The drone's water tank is an HDPE shell with a 3 mm wall, too thin and uneven to take a thread or a seal. It needs a neck at each of its two filling mouths.

Take the neck's top face as zero. The mouth's flat rim lies 27 mm below. It is 118 mm across, with a 112.45 mm hole. A screw cap with an M112 x 3 thread, 18 mm long, closes the neck. The cap's foam seal presses on the top face between 98 and 109 mm diameter. Its grip skirt, 130 mm inside, hangs down to 26 mm.

Crews fill through an 80 mm spout and close the cap by hand with about 3 N m. The joint to the tank must be watertight for good. 300 pieces a year.

HDPE can't be glued reliably, but it welds to itself. So the neck is HDPE too, and is spin-welded into the mouth. A 112.25 mm spigot, 3 mm long, centres it in the hole, and a 118 mm flange gives the weld the whole rim.

At 300 a year turning from thick-walled pipe is enough. It also gives a true thread and a flat sealing face, which the tank's own moulding can't.

The bore is 102 mm, so the 80 mm spout enters with room for air to escape. That leaves a 5 mm wall under the M112 x 3 thread's crests, and a top face from 102 mm out to the thread for the foam to seal on. A chamfer at the top helps the cap start. The height of 27 mm keeps the cap's skirt 1 mm clear of the tank when it is shut.

The part in OpenSCAD (millimetres):

```openscad
// Filler neck.

$fn = 192;

NECK_D = 118;
NECK_BORE = 112.45;
SPOUT_D = 112;
SPOUT_H = 27;
SPOUT_BORE = 102;
SPOUT_FLANGE = 3;
SPOUT_SPIGOT = 3;

// A solid about z from its half section (radius, z).
module turned(profile) {
    rotate_extrude()
        polygon(profile);
}

function spout_outside(thread, height, flange, hole) = [
    [thread / 2 - 1.5, 0],
    [thread / 2, -1.5],
    [thread / 2, SPOUT_FLANGE - height],
    [flange / 2, SPOUT_FLANGE - height],
    [flange / 2, -height],
    [hole / 2 - 0.1, -height],
    [hole / 2 - 0.1, -height - SPOUT_SPIGOT]
];

// A ring with a coarse outside thread and a turned sealing face, spin-welded into a mouth of the tank.
module spout(outside, bore) {
    bottom = outside[len(outside) - 1][1];
    turned(concat(outside, [[bore / 2, bottom], [bore / 2, 0]]));
}

spout(spout_outside(SPOUT_D, SPOUT_H, NECK_D, NECK_BORE), SPOUT_BORE);
```
